The top of a delivery robot's base has a service opening. Something must support and fasten its lid from below, and keep spilt drinks out. Origin: centre of the opening; x lengthwise.

- The steel deck is 1.5 mm thick; its opening is 463 x 320 mm with R4 corners.
- Eight M4 lid screws: (±217.5, 0 and ±133) and (0, ±143). Their blind rivet nuts need 6 mm holes.
- A foam seal lies on the part, from 2 to 9 mm inside the opening's edge. Round the lid's two finger notches, in the rear edge at y ±66, it steps in to between 9 and 16 mm.
- The lid carries 15 kg of trays.
- All electrics pass through. The largest is a board tray, 290 mm wide and 120 mm long, which lifts out centred at x 109.5.
- Directly under the deck, frame parts begin at y ±170 and x +247. From 9 mm below it, rails begin at y ±150 and a cross tube spans x +181 to +212.

We need 1,000 a year.

To keep liquid out the support must be continuous, so it is one closed ring, laser-cut from 1.52 mm DC01 and welded tight under the deck. It laps the deck by 7 mm all round, which makes it 477 x 334 mm and keeps it clear of the frame. The rivet nuts hang down beside the rails and the cross tube, 4 and 2 mm clear of them.

The board tray decides the sides. A ring wide enough everywhere for the side screws would block it, so the ring shows only 11 mm there and leaves 298 mm, 4 mm clear on each side of the tray. The two side screws get round ears of 12 mm radius at mid-length, well away from the tray's path.

Front and rear can be wider. They show 26 mm, which leaves 12 mm of metal from each screw's centre to the inner edge. The seal finds a flat seat all round: it reaches 9 mm in, and 16 mm at the notches in the rear. White powder follows welding.

CAD program (OpenSCAD, mm):

```openscad
// Lid ledge. The opening's centre lies at x = 2.5; the top face, z = 1.52, meets the deck.

$fn = 96;

SHEET_T = 1.52;
RIVET_NUT_HOLE = 6;  // M4
SIDES = [-1, 1];
LID_X = [-229, 234];
LID_W = 320;
LID_R = 4;
LID_MIDDLE = (LID_X[0] + LID_X[1]) / 2;
LID_SCREW_IN = 14;
LID_SCREW_SIDE = 143;
LID_SCREW_Y = [-133, 0, 133];
LID_END_SCREWS = [for (x = [LID_X[0] + LID_SCREW_IN, LID_X[1] - LID_SCREW_IN], y = LID_SCREW_Y) [x, y]];
LID_SIDE_SCREWS = [for (s = SIDES) [LID_MIDDLE, s * LID_SCREW_SIDE]];
LID_SCREWS = concat(LID_END_SCREWS, LID_SIDE_SCREWS);
LEDGE_LAP = 7;
LEDGE_SIDE = 11;
LEDGE_EAR = 12;

long = LID_X[1] - LID_X[0];

module rounded_rectangle(length, width, r) {
    offset(r = r)
        square([length - 2 * r, width - 2 * r], center = true);
}

module drill(places, d) {
    for (p = places)
        translate(p)
            circle(d = d);
}

linear_extrude(SHEET_T)
    difference() {
        union() {
            translate([LID_MIDDLE, 0])
                difference() {
                    rounded_rectangle(long + 2 * LEDGE_LAP, LID_W + 2 * LEDGE_LAP, LID_R);
                    rounded_rectangle(long - 2 * (LID_SCREW_IN + LEDGE_EAR), LID_W - 2 * LEDGE_SIDE, LEDGE_EAR);
                }
            for (p = LID_SIDE_SCREWS)
                translate(p)
                    circle(LEDGE_EAR);
        }
        drill(LID_SCREWS, RIVET_NUT_HOLE);
    }
```
